This is the swinging leg of an air-driven hopper, 20 a year, which must also pass air to its own drive and cut it off as the leg nears 35 degrees down; measure from the hinge, x along the leg, z up. A rubber sleeve, bore 7.5 x 6.5 mm, reaches from a fixed spigot at x = -16 to x = 24, bends at the hinge, carries 610 kPa and is tied round at x = 18; a film tail, 0.3 mm thick with a 10.5 mm hole, is threaded on against its end, and the drive pushes on the leg's top from there to x = 52. An M3 nipple, 6 mm long, leads the air out sideways; at x = 118 a 19 mm rubber dome sticks on underneath at z = 2.5, under a cap with a 19.5 mm recess that ends at z = 6, and lands with 10 N.

The bending sleeve can be the valve's moving half, so the leg's inner end is a thin nose cut at 20 degrees, open toward the sleeve's roof. With 1.4 mm walls its mouth covers 62 mm² inside the flat of its rim, and near full stroke the roof lies down on it. The rim's outer edge is rounded to 0.4 mm to spare the rubber. Its inner edge, over which the air presses the roof at every stroke, would cut it if left sharp, so it is rounded to 0.3 mm all the way round, which leaves about 0.7 mm of flat at the sides. That round widens the mouth: with 1.1 mm walls it would cover 77 mm², and the air would hold the roof a quarter harder when the leg has to peel it off again.

Behind the tie a barb, standing 0.6 mm over the bore, holds the sleeve against about 33 N of thrust. A 12 mm flange traps the film's tail. Beyond it a 2.6 mm airway turns into a side boss, tapped M3.

The leg is 8 × 6.5 mm with chamfered corners, and a tapering rib on top stiffens its root out to x = 52. There a landing gives 10 N × 66 mm over 39 mm³, about 17 MPa. The foot is a 19 mm disc, 3.5 mm thick, over the dome.

The airway is two straight holes that meet, and could be drilled; it is the thin, slanted nose, in one piece with barb, boss and foot, that calls for resin printing at 20 a year. The mouth points up, free of supports.

The model, in build123d:

```python
"""Limb tube. Valve nose, barb, flange, side outlet, leg and foot eye. Near full stroke the roof of the sleeve's bore snaps onto the slanted mouth and shuts it."""

from build123d import *


FINE_FIT = 0.15
LEAD = 0.5  # lead-in chamfers
NIPPLE_D = 3
NIPPLE_PITCH = 0.5
TAP_DRILL, TAP_DEPTH = NIPPLE_D - NIPPLE_PITCH, 7
AIRWAY = 2.6
SLEEVE_ROOT = -23
SLEEVE_END = 24
BORE_W, BORE_H, BORE_R = 7.5, 6.5, 1.5  # flats that clock spigot, sleeve and tube; the upper one is the valve's seat
GRIP, NECK, BARB, BARB_BACK = 0.15, 0.25, 0.6, 0.3  # how far a stem stands over the bore on each side: plain, behind its barb, at its barb
MOUTH_SLANT, MOUTH_HEEL = 20, 7  # the valve's mouth, whose heel lies out in the free sleeve, so that its seat can follow it
NOSE_WALL, RIM_R, RIM_INNER_R = 1.4, 0.4, 0.3  # the mouth's wall, and the rounds on its rim's outer and inner edges, which spare the sleeve
BARB_X, BARB_L = 14.5, 6  # behind the sleeve's tie
FLANGE_D, FLANGE_T = 12, 2.5
OUTLET_X, OUTLET_D, OUTLET_L = 31, 7, 11
BAR_W, BAR_H, BAR_EDGE = 8, 6.5, 2
LEG = 118
PAD_R, PAD_CENTRE = 9.5, 2.5
EYE_TOP, EYE_RAMP = 6, 8  # the disc that the pad sticks under
BAND_D = 22.5
FILM = 0.15
POUCH_T = 2 * FILM
RETURN_X = 52
FLANGE_X = SLEEVE_END + POUCH_T
ON_FLOOR = (Align.CENTER, Align.CENTER, Align.MIN)


def across(x):
    """The plane square to X at x; a sketch's axes on it are Y and Z."""
    return Plane.YZ.offset(x)


def nipple_port(depth, mouth=NIPPLE_D):
    """The hollow for an M3 nipple, from its mouth at z = 0 down: the tapped hole, then the airway. A printed one has the core size, for the tap to cut."""
    with BuildPart() as port:
        Cylinder(mouth / 2, TAP_DEPTH, rotation=(180, 0, 0), align=ON_FLOOR)
        Cylinder(TAP_DRILL / 2, depth, rotation=(180, 0, 0), align=ON_FLOOR)
    return port.part


def stem(*stations):
    """A stem along X with the flats of the sleeve's bore; each station is (x, how far it stands over the bore)."""
    with BuildPart() as part:
        for x, over in stations:
            with BuildSketch(across(x)):
                RectangleRounded(BORE_W + 2 * over, BORE_H + 2 * over, BORE_R + over)
        loft(ruled=True)
    return part.part


OUTLET = Pos(OUTLET_X, OUTLET_L, 0) * Rot(-90, 0, 0)
NOSE_W, NOSE_H = BORE_W + 2 * GRIP, BORE_H + 2 * GRIP

mouth = Plane(Pos(MOUTH_HEEL, 0, NOSE_H / 2) * Rot(0, -MOUTH_SLANT, 0))
shank = stem((BARB_X - BARB_L, GRIP), (BARB_X, BARB), (BARB_X + BARB_BACK, NECK), (FLANGE_X - FLANGE_T, NECK), (FLANGE_X, BARB))
port, front, neck = nipple_port(OUTLET_L, TAP_DRILL), FLANGE_X + FLANGE_T, LEG - BAND_D / 2
with BuildPart() as tube:
    with BuildSketch(across(BARB_X)):
        RectangleRounded(NOSE_W - 2 * RIM_R, NOSE_H - 2 * RIM_R, BORE_R + GRIP - RIM_R)
    extrude(amount=SLEEVE_ROOT - BARB_X)
    split(bisect_by=mouth.offset(-RIM_R), keep=Keep.BOTTOM)
    offset(amount=RIM_R)  # rounds lip and rim on the outside
    split(bisect_by=across(BARB_X - BARB_L), keep=Keep.BOTTOM)
    add(shank)
    with BuildSketch(across(FLANGE_X)):
        Circle(FLANGE_D / 2)
    extrude(amount=FLANGE_T)
    chamfer(tube.edges().filter_by(GeomType.CIRCLE).filter_by(lambda e: abs(e.radius - FLANGE_D / 2) < 0.1), LEAD)
    with BuildSketch(across(front)) as bar:
        Rectangle(BAR_W, BAR_H)
        chamfer(bar.vertices(), BAR_EDGE)
    extrude(amount=LEG - front)
    # a rib that stiffens the leg's root, and that the film's tail lies on
    with BuildSketch(Plane.XZ):
        Polygon((front - 1, 0), (RETURN_X, 0), (RETURN_X, BAR_H / 2), (front, FLANGE_D / 2), (front - 1, FLANGE_D / 2), align=None)
    extrude(amount=BAR_W / 2 - BAR_EDGE, both=True)
    with Locations((OUTLET_X, 0, 0)):
        Cylinder(OUTLET_D / 2, OUTLET_L, rotation=(-90, 0, 0), align=ON_FLOOR)
    # the leg rises into the eye, over a socket for the pad
    with BuildSketch(Plane.XZ):
        Polygon((neck - EYE_RAMP, 0), (LEG, 0), (LEG, EYE_TOP), (neck, EYE_TOP), align=None)
    extrude(amount=BAR_W / 2, both=True)
    with Locations((LEG, 0, PAD_CENTRE)):
        Cylinder(PAD_R + FINE_FIT, BAR_H + 1, rotation=(180, 0, 0), align=ON_FLOOR, mode=Mode.SUBTRACT)
        Cylinder(PAD_R, EYE_TOP - PAD_CENTRE, align=ON_FLOOR)
    # the nose's wide bore narrows to the airway inside the barb
    with BuildSketch(across(SLEEVE_ROOT)):
        SlotOverall(NOSE_W - 2 * NOSE_WALL, NOSE_H - 2 * NOSE_WALL)
    extrude(amount=MOUTH_HEEL - SLEEVE_ROOT, mode=Mode.SUBTRACT)
    # rounds the rim's inner edge, which the roof is pressed over, and so blunts the feather edge at the mouth's heel
    fillet(tube.faces().filter_by(mouth)[0].inner_wires()[0].edges(), RIM_INNER_R)
    with Locations((MOUTH_HEEL, 0, 0)):
        Cone(NOSE_H / 2 - NOSE_WALL - GRIP, AIRWAY / 2, BARB_L, rotation=(0, 90, 0), align=ON_FLOOR, mode=Mode.SUBTRACT)
    with BuildSketch(across(SLEEVE_ROOT)):
        Circle(AIRWAY / 2)
    extrude(amount=OUTLET_X + AIRWAY - SLEEVE_ROOT, mode=Mode.SUBTRACT)
    with Locations(OUTLET):
        add(port, mode=Mode.SUBTRACT)

result = tube.part
```
